This closes the right side of a wet-running machine's cabinet, carries a window and lamp, and brings in the customer's water and air. It must come off for service. Annual need: 120.

Positions are from the middle of the side, plus to the rear, and heights from the floor.
- Two posts: flat flanges from 255 to 305 mm either side of the middle, with M4 threads at 265 and heights 190, 480, 760, 1,100, 1,440 and 1,780. They start at height 80.
- Roof: its lip ends at 1,820.
- Pane: 472 x 592 x 5 mm, inside, centred at height 1,270, with holes at ±223 and heights 1,000, 1,270 and 1,540.
- Lamp: 0.4 kg, inside, M4 threads at ±200, height 1,680.
- Three M14 tube unions at +200, heights 420, 450 and 480.
- Earth stud, M4, inside, on a patch of bare metal, at +170, height 330.

The posts may be 0.7 mm out of place.

It carries almost nothing, so 1.5 mm DC01 is enough, laser-cut, folded and powder-coated. The earth stud's thread and a 12 mm patch round it are masked inside, as powder would insulate the earth lug. At 550 mm wide it laps each post flange by 20 mm, with the screws 10 mm from its edge. It runs from height 80 to 1,819, just under the roof's lip.

The top edge has no screw row across it, so it is folded inwards by 20 mm to keep it straight. The fold is cut short at both ends to pass between the posts.

The window opening is 420 x 540 mm, so the pane laps the sheet by 26 mm all round for its sealant. Six studs pressed into 4 mm holes hold the pane, and nothing shows outside but the sheet.

Twelve 5.5 mm holes for the M4 post screws take up the posts' error. The lamp's screws pass through 4.5 mm holes from outside, and the unions through 14.5 mm holes. All the cuts are made in one laser program, so the many fittings add little cost.

The model, in build123d:

```python
"""Right panel, lying flat: x runs to the rear from the middle of the side, y is the height above the floor, and the outer face is on z = 0."""

from build123d import *

SHEET = 1.5
CLEAR = {3: 3.4, 4: 4.5, 5: 5.5, 6: 6.6, 8: 9, 12: 13.5, 16: 17.5}
LOOSE = {4: 5.5, 6: 7.5, 8: 13}  # holes that take up the posts' error
DEPTH = 920
HEIGHT = 1850
GROUND = 80
POST_FLANGE = 205
PANEL_SCREW = 195
PANEL_EDGE = 185
PANEL_ROWS = (190, 480, 760, 1100, 1440, 1780)
ROOF_LIP = 30
PANEL_TOP = HEIGHT - ROOF_LIP - 1
SIDE_WINDOW = (420, 1000, 1540)
PANE_LAP = 26
PANEL_EARTH = (170, 330)
BULKHEADS, LAMP_Z, LAMP_HOLES = [(200, 420 + 30 * k) for k in range(3)], 1680, 400
UP = (0, 0, 1)
UNDER = (Align.CENTER, Align.CENTER, Align.MAX)
BOTH = (-1, 1)


def facing(point, way):
    return Plane(origin=point, z_dir=way).location


def grid(dx, dy, z=0, at=(0, 0)):
    """The corners of a rectangle; a side of 0 leaves a pair."""
    return sorted({(at[0] + i * dx / 2, at[1] + j * dy / 2, z) for i in BOTH for j in BOTH})


def level(points, z):
    return [(p[0], p[1], z) for p in points]


def block(xs, ys, zs, mode=Mode.ADD):
    with Locations((sum(xs) / 2, sum(ys) / 2, sum(zs) / 2)):
        Box(abs(xs[1] - xs[0]), abs(ys[1] - ys[0]), abs(zs[1] - zs[0]), mode=mode)


def holes(points, way, d, depth):
    """Holes into the face that looks along way."""
    with Locations(*[facing(p, way) for p in points]):
        Cylinder(d / 2, depth, align=UNDER, mode=Mode.SUBTRACT)


def outline(points):
    """A polygon in the open sketch, whichever way round its corners are listed."""
    area = sum(a[0] * b[1] - a[1] * b[0] for a, b in zip(points, [*points[1:], points[0]]))
    Polygon(*(points if area > 0 else points[::-1]), align=None)


def folded(plane, points, t, span, side=1):
    """Sheet folded along a line of points, with its metal to the left (side 1) or right, and inside radii of one thickness."""
    line = [Vector(*p) for p in points]
    ways = [(b - a).normalized() for a, b in zip(line, line[1:])]
    normals = [Vector(-w.Y, w.X) * side for w in ways]
    other = [p + (m + n) * (t / (1 + m.dot(n))) for p, m, n in zip(line, [normals[0], *normals], [*normals, normals[-1]])]
    with BuildSketch(plane.offset(span[0])) as section:
        outline([(p.X, p.Y) for p in line + other[::-1]])
        for k in range(1, len(line) - 1):
            outside, inside = (line[k], other[k]) if ways[k].dot(normals[k - 1]) > 0 else (other[k], line[k])
            fillet(section.vertices().sort_by_distance(inside)[0], t)
            fillet(section.vertices().sort_by_distance(outside)[0], 2 * t)
    extrude(section.sketch, span[1] - span[0], dir=plane.z_dir)


def window_studs(window, z=0):
    width, sill, head = window
    return [(s * (width + PANE_LAP) / 2, y, z) for s in BOTH for y in (sill, (sill + head) / 2, head)]


def cut_window(window, radius):
    width, sill, head = window
    with BuildSketch() as opening:
        with Locations((0, (sill + head) / 2)):
            RectangleRounded(width, head - sill, radius)
    extrude(opening.sketch, -SHEET, mode=Mode.SUBTRACT)


def panel_screws(span, rows):
    return [(s * (span / 2 - PANEL_SCREW), y, 0) for s in BOTH for y in rows]


def wall_panel(span, bottom, window):
    half = span / 2 - PANEL_EDGE
    folded(Plane.YZ, [(bottom, 0), (PANEL_TOP, 0), (PANEL_TOP, -20)], SHEET, (-half, half), -1)
    for s in BOTH:
        block((s * (span / 2 - POST_FLANGE - 3), s * half), (PANEL_TOP - 4, PANEL_TOP), (-20, 0), Mode.SUBTRACT)
    cut_window(window, 20)
    holes(window_studs(window), UP, 4, SHEET)
    holes(panel_screws(span, [y for y in PANEL_ROWS if y > bottom]), UP, LOOSE[4], SHEET)


with BuildPart() as panel:
    wall_panel(DEPTH, GROUND, SIDE_WINDOW)
    holes([(*PANEL_EARTH, 0)], UP, 4, SHEET)
    holes(grid(LAMP_HOLES, 0, 0, (0, LAMP_Z)), UP, CLEAR[4], SHEET)
    holes(level(BULKHEADS, 0), UP, 14.5, SHEET)

result = panel.part
```
